A dust bin needs a cover that stays on when the full bin is lifted and shaken by it, yet opens by thumb. Bin and dust weigh about 0.11 kg.

Datum: middle of the bin's rim, z up.
- Rim: 109.4 x 79.4 outside, corner radius 6.7, wall 1.5.
- Both ends have a ramped catch, 8 wide, at y = 10. It stands out to x = ±55.8, and to ±55.7 at its underside, z = -12.
- A filter's foam seal runs across the bin at y = 21.5, with its free top at z = -1.25. Squeeze it by at least 1 mm.
- The robot's lid has pads at x = ±46, y = 1, which come down to z = 1.6 and hold the bin on its seals.
- The well round the bin leaves x = ±60.0 free over a width of 16.2 at the catches.
- A rubber flap in the bin swings up to z = -11.

The cover must go on one way only. 100,000 a year; household dust, rinsed now and then.

The bin is lifted by its cover, so the cover needs a grip and a snap that holds. Two finger pockets, 40 x 13 and 9 deep, leave a bar 7 wide between them to pinch. They reach down to z = -9, clear of the flap, and nothing stands above the plate to foul the lid.

The plate is 1.5 thick, which leaves 0.1 under the lid's pads. A lip 2.5 deep fits inside the rim, and a rib of the same depth presses the filter's foam by 1.25.

On each end a loop, 15 wide and 1.5 thick, snaps under the catch with about 0.6 of overlap. Riding over the catch bends it by 0.7 over 12 mm of length, a strain of 1.5 × 1.5 × 0.7 / 12² = 1.1%, which ABS bears many times if the root is rounded. So the corner between loop and plate, on the side that is stretched, has a radius of 0.5: a sharp one would at least double the strain there, and the loops might crack in use. The outer edge of the bin's rim is only 0.2 from the loop, and if sharp would hold this radius up by 0.1, all that the lid's pads leave. The bin's designer is therefore asked for a bevel of 0.6 on that edge, along the loop's width. Each loop flares into a thumb tab. The catches are off the middle, so a cover put on backward finds nothing to grip.

Injection moulding forms it all with no slides: the cavity reaches down through the loops.

CAD program (build123d, mm):

```python
"""Bin cover. The middle of the bin's rim, the brief's datum, lies at (0, -1, 60) here."""

import math
from build123d import *

DRAFT, SHUT_DRAFT = 0.6, 3.5  # the second on the edges of notches, where the mould's halves shut on each other
COVE = 0.8  # radius of inside corners
RIB = 1.2
LEAD = 0.3  # lead-in of the lip
BIN_W, BIN_Y, BIN_Z, BIN_CORNER, BIN_WALL, BIN_DRAFT = 108, (-40, 38), (20.3, 60), 6, 1.5, 1
CATCH_Y = 9
CATCH_W = 8
CATCH_Z = 48
LOOP_X, LOOP_W, LOOP_Z, LOOP_PLAY, COVER_LIP = (54.9, 56.4), 15, 45.6, 0.3, 2.5  # the cover's loops, which snap under the catches
TAB_X, TAB_Z = 59.6, 42.6  # each loop flares into a thumb tab
LOOP_ROOT = 0.5  # radius between loop and plate, on the side that is stretched; a bevel of 0.6 on the bin's rim clears it
GASKET_T = 4
FILTER_Y = 16
FILTER_DEEP = 8
SEAL_FROM = 1.5
GRIP, GRIP_Y = (40, 13, 9), (-15, 5)  # finger pockets in the cover


def tan(angle):
    return math.tan(math.radians(angle))


ADD, CUT, KEEP = Mode.ADD, Mode.SUBTRACT, Mode.INTERSECT
ORIGIN = [(0, 0)]
SIDES = (1, -1)
BIN_L, BIN_MID = BIN_Y[1] - BIN_Y[0], sum(BIN_Y) / 2
BIN_RIM_X = BIN_W / 2 + (BIN_Z[1] - BIN_Z[0]) * tan(BIN_DRAFT)


def rect(w, l, spots=ORIGIN, r=0, turn=0):
    with BuildSketch() as outline:
        with Locations(*spots):
            RectangleRounded(w, l, r, rotation=turn) if r else Rectangle(w, l, rotation=turn)
    return outline.sketch


def shape(points):
    with BuildSketch() as outline:
        Polygon(*points, align=None)
    return outline.sketch


def pad(outline, z0, z1, mode=ADD, draft=DRAFT, foot=0, tip=0):
    """The outline at z0, raised or sunk to z1, toward which it narrows; foot is the radius at its root, tip that round its far end."""
    with BuildPart() as raised:
        extrude(outline, abs(z1 - z0), taper=draft)
        if tip:
            fillet(raised.edges().group_by(Axis.Z)[-1], tip)
        if foot:
            extrude(offset(outline, foot + LEAD, mode=Mode.PRIVATE), -LEAD)
            fillet([edge for face in raised.faces() for root in face.inner_wires() for edge in root.edges()], foot)
    add((raised.part if z1 > z0 else raised.part.mirror(Plane.XY)).moved(Pos(0, 0, z0)), mode=mode)


def bin_outline(z, grow=0):
    grow += (z - BIN_Z[0]) * tan(BIN_DRAFT)
    return rect(BIN_W + 2 * grow, BIN_L + 2 * grow, [(0, BIN_MID)], BIN_CORNER + grow)


def finger_pockets():
    with BuildPart() as pockets:
        pad(rect(*GRIP[:2], [(0, y) for y in GRIP_Y], 4), BIN_Z[1] + BIN_WALL, BIN_Z[1] + BIN_WALL - GRIP[2], draft=3, tip=COVE)
    return pockets.part


def loop_eyes():
    with BuildPart() as eyes:
        pad(rect(4, CATCH_W + 2.3, [(s * (BIN_RIM_X + 1.4), CATCH_Y) for s in SIDES]), BIN_Z[1] + BIN_WALL, CATCH_Z - LOOP_PLAY, draft=SHUT_DRAFT)
    return eyes.part


def loop_face():
    """The outside of a loop, from the cover's top down to the tip of its tab."""
    return [(LOOP_X[1], BIN_Z[1] + BIN_WALL), (LOOP_X[1] + 0.2, LOOP_Z + 0.7), (TAB_X, TAB_Z + 0.7)]


def loop_prisms(profile):
    """A profile across the width of both loops, with their roots rounded under the plate."""
    with BuildPart() as prisms:
        extrude(Plane.XZ.offset(-CATCH_Y) * shape(profile), LOOP_W, both=True)
        fillet(prisms.edges().filter_by(Axis.Y).filter_by_position(Axis.Z, BIN_Z[1] - 0.1, BIN_Z[1] + 0.1).group_by(Axis.X)[-1], LOOP_ROOT)
        mirror(about=Plane.YZ)
        pad(rect(4 * TAB_X, LOOP_W, [(0, CATCH_Y)]), BIN_Z[1] + BIN_WALL, TAB_Z, KEEP, SHUT_DRAFT)
    return prisms.part


top, inner = BIN_Z[1], LOOP_X[0]
loop = [(BIN_W / 2, top + BIN_WALL), *loop_face(), (TAB_X - 0.1, TAB_Z), (TAB_X - 1.5, TAB_Z), (inner + 0.2, LOOP_Z), (inner, top), (BIN_W / 2, top)]
with BuildPart() as cover:
    pad(bin_outline(top), top, top + BIN_WALL, draft=0)
    pad(bin_outline(top, -BIN_WALL - 0.25), top, top - COVER_LIP, draft=BIN_DRAFT)
    chamfer(cover.edges().group_by(Axis.Z)[0], LEAD)
    pad(bin_outline(top, -BIN_WALL - RIB - 0.35), top - COVER_LIP, top, CUT, tip=COVE)
    pad(rect(BIN_W - 2 * BIN_WALL, RIB, [(0, FILTER_Y + FILTER_DEEP - SEAL_FROM - GASKET_T / 2)]), top, top - COVER_LIP, foot=RIB / 2)  # bears on the filter's seal
    pad(rect(GRIP[0] + 2 * BIN_WALL, GRIP[1] + 2 * BIN_WALL, [(0, y) for y in GRIP_Y], 4 + BIN_WALL), top, top - GRIP[2], draft=3, foot=COVE, tip=COVE + BIN_WALL)
    add(loop_prisms(loop))
    add([finger_pockets(), loop_eyes()], mode=CUT)

result = cover.part
```
